Ten of these hold a quadcopter's top plate 25 mm above its middle plate, with an M3 screw into each end. Most screws reach 5 mm in; at four places the lower one also holds an arm's root, reaches 9 mm in and may pull 800 N. Moulded parts slide over some of them: a hard sleeve with a bore of 6.35 mm at both mouths and 6.13 mm midway, and a soft one that narrows from 6.2 to 5.8 mm and should grip. The yearly need is 10,000, all alike.

The hard sleeve's 6.13 mm waist sets the diameter: 6 mm slides through it with 0.13 mm of play, and the soft sleeve still grips. Round 6061-T6 bar of that size is turned to 25 mm length and anodised.

A 2.5 mm hole runs right through, and each end is tapped 10 mm deep, so the 9 mm screw doesn't run out of thread. At 800 N, with half of π × 3 × 9 mm as shear area, the thread sees about 19 MPa. Both ends are the same, so a post can't be fitted upside down. Chamfers of 0.3 mm help the sleeves on.

CAD program (build123d, mm):

```python
"""Post."""

from build123d import *

UP = (Align.CENTER, Align.CENTER, Align.MIN)
TAP_DRILL = {3: 2.5, 4: 3.3}
POST_D, POST_H, POST_THREAD = 6, 25, 10

with BuildPart() as post:
    Cylinder(POST_D / 2, POST_H, align=UP)
    chamfer(post.edges().filter_by(GeomType.CIRCLE), 0.3)
    Cylinder(TAP_DRILL[3] / 2, POST_H, align=UP, mode=Mode.SUBTRACT)
    with Locations((0, 0, 0), (0, 0, POST_H - POST_THREAD)):
        Cylinder(3 / 2, POST_THREAD, align=UP, mode=Mode.SUBTRACT)

result = post.part
```
